A caster wheel's body is made of two of these, back to back, so 400,000 are needed a year. Between them they hold a rubber tyre and a nylon bush, and all must turn as one. From the axis and the wheel's middle plane: the tyre's foot starts at 27.5 mm radius, 3.4 mm out, rises to 29.7 mm radius at 12.5 mm, and is 14.1 mm out at 34 mm radius, where it wants about 0.6 mm of squeeze per side. The bush has ribs whose crests taper from 12 mm radius at the middle to 11.1 mm at 11 mm out, a shoulder at 12.8 mm, and beyond it an 18 mm end with three keys, 2.4 mm wide, reaching 9.7 mm radius. The wheel may be 30 mm wide, carries 700 N and is braked by a shoe on its tread. Floors are damp.

Using the same pressing for both halves means one tool at double the volume. So the disc is symmetrical enough to mate with its own twin: 1.2 mm DC01, with boss and rim drawn, then pierced and zinc plated.

The flat web lies on the middle plane. From it the boss and the rim wall rise to the same side, and both walls slope, so the punch releases. The rim ends in a flange that leans slightly inward toward the tyre and squeezes its side; two discs measure 30 mm over their flanges.

The boss fits over the bush's ribs and closes against its shoulder. Its end has an 18.1 mm hole with three key slots, 0.1 mm clear on each side, which make the bush turn with the wheel.

Six 5.2 mm holes on a 38 mm circle are pierced after drawing, so that they stay round and in place. Three 5 mm rivets through them pull the discs together.

The part in CadQuery (millimetres):

```python
"""Rim disc."""

import math

import cadquery as cq

HOLE_PLAY = 0.2
DISC_T, RIM_D, RIM_MOUTH, RIM_H, RIM_DROP, WEB_D, DISC_R = 1.2, 68, 30, 14.9, 0.8, 53, 2.4
HUB_FOOT, HUB_R = 12.6, 1.5
HUB_H, HUB_TOP = 14, 11.5
RIVET_CIRCLE, RIVET_D, RIVETS = 38, 5, 3
BUSH_END = 18
BUSH_D = 19.6
KEYS = 3
KEY_W = 2.4
SEAT_PLAY = 0.1


def formed(points, radii, t):
    """Section of a pressed sheet, from the corners of its middle line and their inside radii."""
    corners = [cq.Vector(*p) for p in points]
    runs = [(b - a).normalized() for a, b in zip(corners, corners[1:])]
    normals = [cq.Vector(-u.y, u.x) for u in runs]

    def side(d):
        """Ends of the straights and middles of the bends, at d from the middle line."""
        path = [corners[0] + normals[0] * d]
        for p, r, u, v, m, n in zip(corners[1:], radii, runs, runs[1:], normals, normals[1:]):
            bend, half = r + t / 2, u.getAngle(v) / 2
            setback = bend * math.tan(half)
            middle = p + (v - u).normalized() * (bend * (1 / math.cos(half) - 1))
            path += [
                p - u * setback + m * d,
                middle + (m + n).normalized() * d,
                p + v * setback + n * d,
            ]
        path.append(corners[-1] + normals[-1] * d)
        return [(q.x, q.y) for q in path]

    left, right = side(t / 2), side(-t / 2)[::-1]
    section = cq.Workplane("XZ").moveTo(*left[0])
    for path in (left, right):
        if path is right:
            section = section.lineTo(*path[0])
        for i in range(1, len(path) - 1, 3):
            section = section.lineTo(*path[i]).threePointArc(path[i + 1], path[i + 2])
        section = section.lineTo(*path[-1])
    return section.close()


def disc_section(bore, reach):
    """Hub boss, web, rim wall and flange."""
    web, hub = DISC_T / 2, HUB_H - DISC_T / 2
    edge = RIM_H - RIM_DROP * (reach - RIM_MOUTH) / (RIM_D / 2 - RIM_MOUTH)
    corners = [(bore, hub), (HUB_TOP, hub), (HUB_FOOT, web), (WEB_D / 2, web), (RIM_MOUTH, RIM_H), (reach, edge)]
    return formed(corners, [HUB_R, HUB_R, DISC_R, DISC_R], DISC_T)


def hub_seat(play, height):
    """The keyed end of the bush, or with play the hole that it sits in."""
    keys = (
        cq.Workplane("XY")
        .polarArray((BUSH_END - 1) / 2, 0, 360, KEYS)
        .rect(BUSH_D - BUSH_END + 0.8 + 2 * play, KEY_W + 2 * play)
        .extrude(height)
        .edges("|Z")
        .fillet(0.6)
    )
    return cq.Workplane("XY").circle((BUSH_END + play) / 2).extrude(height).union(keys)


rivet_holes = (
    cq.Workplane("XY")
    .polarArray(RIVET_CIRCLE / 2, 0, 360, 2 * RIVETS)
    .circle((RIVET_D + HOLE_PLAY) / 2)
    .extrude(RIM_H)
)

result = (
    disc_section(BUSH_END / 2, RIM_D / 2)
    .revolve(360, (0, 0, 0), (0, 1, 0))
    .cut(rivet_holes)
    .cut(hub_seat(SEAT_PLAY, RIM_H))
)
```
